A router's crossbeam is a steel tube, 120 mm deep and 250 mm high, open at both ends. Each end must be closed and must hold a pleated bellows and a sheet cover; with two ends to a beam that makes 300 pieces a year. From the tube's lower front corner, the bellows' frame has M5 threads 52 mm ahead, at heights of 95 and 255 mm, and cables leave the tube 41 mm behind and 125 mm up, through a 25 mm grommet. The cover is 211 mm wide inside, centred 18 mm behind the tube's front, with its top 326 mm up. M5 screws enter it from front and back, 16 mm out from the tube's end, at heights of 240 and -21 mm. Loads are light, in wood dust.

One bent plate can do all three jobs: a web that lies on the tube's end, and two lips that the cover slides over. It is 3 mm S235, laser cut, bent to a channel and welded to the beam, then painted with it.

The channel measures 211 mm outside, so the cover's sides lie on the lips. These are 28 mm deep and each takes two M5 clinch nuts, because 3 mm of steel holds too little thread. The web is 353 mm high and reaches past the tube both ways, to cover all the screw places.

Left and right ends are mirror images. One laser-cut blank serves both, because a flat blank is neither left nor right until it is bent: with the lips bent to one side it fits the right end, and with them bent to the other side the left. That makes 150 of each a year. The program draws the right one.

A single plate, turned round for the other end, would need its cable hole and bellows holes twice, and would leave three holes open to dust at each end. The spare cable hole would lie across the tube's front wall: it would break the weld there for 23 mm, and open 17.5 mm wide behind the bellows and 1.5 mm wide into the tube. Of the spare bellows holes, one would open into the tube and one just above it. A disc stuck over the cable hole from outside would not close the tube, because it would lie 3 mm clear of the wall's end and dust could pass between them. So each web has only the holes that its own end uses.

The part in CadQuery (millimetres):

```python
"""End plate. Closes the beam and carries bellows and end cover; the left end's is the same blank, its lips bent the other way.

Drawn for the right end, with x pointing away from the beam. Its origin is the end cover's, on the outside of the cover's top:
98 mm out from the tube's end, 18 behind the tube's front and 328 above its underside.
"""

import cadquery as cq

SHEET = 1.5
BRACKET = 3
CLEAR = {3: 3.4, 4: 4.5, 5: 5.5, 6: 6.6, 8: 9, 10: 11}
CLINCH = {4: (5.4, 7.9), 5: (6.4, 8.7)}
GANTRY_Y = 1395
PINION_Z = 622
NECK_Z = 313
PAD_T = 15
PAD_Y = 70
BEAM_PORT = 25
BEAM_TUBE, BEAM_L = (120, 250, 6), 1900  # its origin: the middle of its lower front edge
BEAM_Z = PINION_Z + NECK_Z + 2 * PAD_T
HEAD_Y = 1362
HEAD_Z = 975
CARRIAGE = (210, 20, 522)
COVER_X, COVER_Y, COVER_Z, COVER_D = 1048, 1442, 1293, 214  # an end cover's origin: the middle of its upper outer edge
COVER_SCREWS = [(-82, -88), (-82, -349)]
END_PLATE_Z, END_PLATE_LIP = (-358, -5), 28
BELLOWS_SCREW_ZS = (85, 245)

END_PLATE_X = BEAM_L / 2 - COVER_X
BEAM_WAY = (GANTRY_Y + PAD_Y, BEAM_Z + BEAM_TUBE[1] / 2)  # the Y motors' cables inside the beam
END_PLATE_SCREWS = [(HEAD_Y + CARRIAGE[1] / 2 - COVER_Y, HEAD_Z + z - COVER_Z) for z in BELLOWS_SCREW_ZS]

half, x = COVER_D / 2 - SHEET, END_PLATE_X
bottom, height = END_PLATE_Z[0], END_PLATE_Z[1] - END_PLATE_Z[0]

inside = (
    cq.Workplane("XY", origin=(x + BRACKET, 0, bottom))
    .box(END_PLATE_LIP, 2 * (half - BRACKET), height, centered=(False, True, False))
    .edges("|Z and <X")
    .fillet(BRACKET)
)
part = (
    cq.Workplane("XY", origin=(x, 0, bottom))
    .box(END_PLATE_LIP, 2 * half, height, centered=(False, True, False))
    .edges("|Z and <X")
    .fillet(2 * BRACKET)
    .cut(inside)
)

web = cq.Workplane("YZ", origin=(x, 0, 0))
beam_port = (
    web.center(BEAM_WAY[0] - COVER_Y, BEAM_WAY[1] - COVER_Z)
    .circle(BEAM_PORT / 2)
    .extrude(BRACKET)
)
bellows_holes = web.pushPoints(END_PLATE_SCREWS).circle(CLEAR[5] / 2).extrude(BRACKET)
cover_holes = (
    cq.Workplane("XZ", origin=(0, half, 0))
    .pushPoints(COVER_SCREWS)
    .circle(CLINCH[5][0] / 2)
    .extrude(2 * half)
)

result = part.cut(beam_port).cut(bellows_holes).cut(cover_holes)
```
